- Holds a water nozzle's servo shelf, a camera and a voltage converter above a small robot car's deck.
- Datum: deck top, at the middle of the mast's back face.
- Deck: 5 mm thick, with a through slot 20.5 x 5.5 mm for the foot.
- Shelf: underside 77 mm up; a notch in it, 20.5 mm wide, 3.5 deep and open at the back, takes the mast's top.
- Camera tab: a 5 mm plate glued across the back, 28 to 60 mm up, from 5 mm right of centre out to the left. An 8 mm high tail at its foot runs to 20 mm right. The plate's upper right corner and the inside corner above the tail have a radius of 2.5 mm. It must not slip while the glue sets.
- A sensor post stands 16.5 mm ahead of the datum.
- Loads: 27 g at 90 mm up and 82 g at 47 mm up, three times over in any direction.
- Indoors, occasional splashes; 200 a year.

The worst case is a jolt fore and aft: 3 x 9.81 x (0.027 x 90 + 0.082 x 47) = 185 N mm at the foot. A strip of 5 mm foamed PVC is enough. Its lower tenon, 17.8 mm wide between the corner reliefs, sees 185 / 74 = 2.5 MPa even without help from the shoulders.

The strip is 30 mm wide, which leaves a 5 mm shoulder on each side of the 20 mm tenons. Those shoulders set the height of 77 mm. The lower tenon is 4 mm long and stays inside the deck. The upper one is 3.3 mm, so the shelf rests on the shoulders and not on the notch's floor. Chamfered ends help both tenons in.

Routing leaves round corners, hence the 2.2 mm reliefs at the tenon roots. A housing 0.8 mm deep in the back holds the tab and its tail in height while the glue sets, and leaves 4.2 mm of sheet.

CAD program (FreeCAD, mm):

```python
"""Mast."""

import FreeCAD as App
import Part
from FreeCAD import Vector

SHEET = 5  # foamed PVC
DECK_Z = 43  # underside
DECK_TOP = DECK_Z + SHEET
CORNER_R = 2.5  # inside corners of the cut-outs
NEST = 0.8  # depth of the seats that locate whatever else is glued to the sheet
TENON_W = 20  # hidden tenons locate mast, post and shelf while the glue sets
TENON_L = 4
TENON_LEAD = 0.5
SEAT_PLAY = 0.2  # where a part is pushed home against one wall
RELIEF_D = 2.2  # frees the inside corners of tenons and mortises
STRIP = 30
MAST_H = 77
SHELF_NOTCH = 3.5  # takes the mast's top tenon
TOP_TENON = SHELF_NOTCH - SEAT_PLAY
TAB_Y = (-5, 48)
TAB_Z = (76, 108)
TAB_TAIL = (-20, 8)  # reaches the converter's right screw: its end and its height
SIDES = (-1, 1)


def upright_outline(height, top_tenon):
    """A strip that stands on y = 0, with a tenon in the deck."""
    edges = []
    half = TENON_W / 2
    for shoulder, way, length in [(0, -1, TENON_L), (height, 1, top_tenon)]:
        tip = shoulder + way * length
        relief_end = shoulder + way * RELIEF_D
        for side in SIDES:
            edges.append(Part.Arc(
                Vector(side * half, shoulder, 0),
                Vector(side * (half - RELIEF_D / 2), shoulder + way * RELIEF_D / 2, 0),
                Vector(side * half, relief_end, 0),
            ).toShape())
        edges += Part.makePolygon([
            Vector(-half, relief_end, 0),
            Vector(-half, tip - way * TENON_LEAD, 0),
            Vector(-half + TENON_LEAD, tip, 0),
            Vector(half - TENON_LEAD, tip, 0),
            Vector(half, tip - way * TENON_LEAD, 0),
            Vector(half, relief_end, 0),
        ]).Edges
    for side in SIDES:
        edges += Part.makePolygon([
            Vector(side * half, 0, 0),
            Vector(side * STRIP / 2, 0, 0),
            Vector(side * STRIP / 2, height, 0),
            Vector(side * half, height, 0),
        ]).Edges
    return Part.Face(Part.Wire(Part.sortEdges(edges)[0]))


def tab_housing():
    """Pocket in the mast's back, for the tab and for its tail; it runs out at the edges."""
    floor, height = TAB_Z[0] - DECK_TOP, TAB_Z[1] - TAB_Z[0] + SEAT_PLAY
    tail = TAB_TAIL[1] + CORNER_R
    tab = Part.makeBox(STRIP, height, NEST, Vector(TAB_Y[0], floor, 0))
    corner = [
        e for e in tab.Edges
        if abs(e.CenterOfMass.x - TAB_Y[0]) < 1e-4 and abs(e.CenterOfMass.y - floor - height) < 1e-4
    ]
    tab = tab.makeFillet(CORNER_R, corner)
    length = STRIP + 4 * CORNER_R
    return tab.fuse(Part.makeBox(length, tail, NEST, Vector(-length / 2, floor, 0))).removeSplitter()


mast = upright_outline(MAST_H, TOP_TENON).extrude(Vector(0, 0, SHEET))
mast = mast.cut(tab_housing()).removeSplitter()

result = mast
Part.show(result)
```
